A toy quadcopter holds its height by reading air pressure with a tiny sensor on its circuit board. One metre of height is only about 12 Pa, and the propellers stir the air round the board at up to 6 m/s. Something must keep gusts off the sensor and still let slow pressure changes through.

Datum: sensor centre on the board's upper face, z up, mm.

- Keep free over the sensor and its port: 3.4 across, 1.2 high.
- Nearest connector: 7 from the centre.
- An aerial wire passes overhead, its underside at z 6.7.
- Nothing may touch the port or creep into it.
- Total mass matters; there is no load but its own weight in landings.
- One per craft, 200,000 a year.

A 6 m/s gust carries ½ × 1.2 × 6² = 22 Pa, which the craft would read as almost 2 m of height. A sealed lid would stop that, but it would also stop the reading. Soft open-cell foam does what is wanted: air seeps through slowly, and gusts die in the pores.

The pad is a round cap, 9.4 mm across and 4.4 mm high, so it clears both the connector and the aerial. A pocket 3.6 mm across and 1.4 mm deep keeps the foam off the sensor and its port. Round the pocket a rim nearly 3 mm wide sits on the board. Glue goes on this rim only, which leaves the foam above and beside the pocket bare to breathe.

It is foamed in a mould, where a core forms the pocket. The top edge is rounded by 1 mm. Foam grows a skin where it meets mould and core, and a closed skin would shut the sensor in like a sealed lid. So before the pad is glued on, fine needles prick its top, its side and the roof of the pocket, 1 mm deep. The foam over the pocket is 4.4 − 1.4 = 3 mm thick, so 1 mm between the pricks stays whole to stop gusts.

The part in CadQuery (millimetres):

```python
"""Barometer pad. A cap of open-cell foam. Only its rim is glued to the board; the sensor breathes through the bare foam round its pocket."""

import cadquery as cq

AIR_PAD, AIR_POCKET = (9.4, 4.4), (3.6, 1.4)  # diameter and height; the pocket clears the barometer and its port

(r, high), (room, deep) = ((d / 2, h) for d, h in (AIR_PAD, AIR_POCKET))
pad = (
    cq.Workplane("XZ")
    .polyline([(room + 0.05, 0), (r, 0), (r - 0.15, high), (0, high), (0, deep), (room, deep)])
    .close()
    .revolve(360, (0, 0), (0, 1))
    .faces(">Z")
    .edges()
    .fillet(1)
)

result = pad
```
